A sensor looks down on a docked robot to confirm that it is there, and this piece holds up its arm. It stands on the top face of a 30 mm slotted rail; heights count from that face. The arm, also 30 mm slotted profile, lies across its top and reaches over the robot. With mast and sensor it weighs 0.5 kg, centred about 150 mm out. The robot's cover is 220 mm high and passes under the arm, which should clear it by 25 mm or more. The sensor's face sits 53 mm above the arm's underside and sees no further than 150 mm. Gusts push with about 15 N at the top. Outdoor use; 500 a year.

The height has two limits. The cover and its clearance ask for at least 245 mm; the sensor's range allows at most 220 + 150 - 53 = 317 mm. I choose 258 mm: the arm clears the cover by 38 mm, and the sensor looks at it from 91 mm.

The load is small. Gust and weight together bend the foot with 15 × 258 + 4.9 × 150 = 4,600 N mm. If only the slot lips of a 30 × 30 mm profile counted, about 1,140 mm³, that would be 4 MPa.

So a plain length of the same slotted profile is enough, sawn square at both ends and tumbled to take off the burrs. Its slots accept corner brackets at foot and top without a drilled hole.

CAD program (build123d, mm):

```python
"""Gantry post."""

from functools import cache
from math import sqrt
from build123d import *

CELL = 30
SLOT_W, SLOT_LIP, SLOT_ROOM, SLOT_DEPTH, SLOT_WEB = 8.2, 2, 16.5, 9.2, 2
CORE_D, CORNER_HOLE_D, CORNER_HOLE_AT, PROFILE_R = 6.8, 4.2, 11.6, 2
SPAN = 1760  # between the plates at the robot's two ends; it doesn't affect this post
WHEEL_Y = -28
RAIL_Y = SPAN / 2 + WHEEL_Y
MODULE_L = 2 * RAIL_Y + CELL
DOCK_W = 605
TIE_L = DOCK_W - CELL
RUN_RAIL_L = 710
LEVEL_L = 1405
STOP_POST_L = 140
GANTRY_L = 258
ARM_L = 250
MAST_L = 75
DROP_L = 268
RETURN_L = 395


@cache
def profile_section(cells=1):
    """30 x 30 or 30 x 60 slotted profile, its long side along Y."""
    face, floor, web = CELL / 2, CELL / 2 - SLOT_DEPTH, SLOT_WEB / sqrt(2)
    half = [(face, SLOT_W / 2), (face - SLOT_LIP, SLOT_W / 2), (face - SLOT_LIP, SLOT_ROOM / 2), (SLOT_ROOM / 2 + web, SLOT_ROOM / 2), (floor, floor - web)]
    slot = half + [(u, -v) for u, v in reversed(half)]
    reach = (cells - 1) * face
    with BuildSketch() as section:
        RectangleRounded(CELL, cells * CELL, PROFILE_R)
        with Locations(*[Location((0, y), turn) for y in {-reach, reach} for turn in (0, 180)], Location((0, reach), 90), Location((0, -reach), -90)):
            Polygon(*slot, align=None, mode=Mode.SUBTRACT)
        with Locations(*[(0, y) for y in {-reach, reach}]):
            Circle(CORE_D / 2, mode=Mode.SUBTRACT)
        with GridLocations(2 * CORNER_HOLE_AT, 2 * (CORNER_HOLE_AT + reach), 2, 2):
            Circle(CORNER_HOLE_D / 2, mode=Mode.SUBTRACT)
        if cells == 2:
            waist = face - SLOT_ROOM / 2 - SLOT_LIP
            quarter = [(face - SLOT_LIP, waist), (face - waist - web, waist), (floor - web, SLOT_DEPTH)]
            upper = quarter + [(-u, v) for u, v in reversed(quarter)]
            Polygon(*upper, *[(-u, -v) for u, v in upper], align=None, mode=Mode.SUBTRACT)
    return section.sketch


RAIL_L = {"Running rail": RUN_RAIL_L, "Left side rail": MODULE_L - 2 * CELL, "Right side rail": MODULE_L, "Level rail": LEVEL_L, "Tie": TIE_L,
          "Stop post": STOP_POST_L, "Gantry post": GANTRY_L, "Gantry arm": ARM_L, "Sensor mast": MAST_L, "Sensor post": DROP_L, "Return rail": RETURN_L, "Return tie": MODULE_L - 2 * CELL}
name = "Gantry post"

with BuildPart() as length:
    extrude(profile_section(), RAIL_L[name])

result = length.part
```
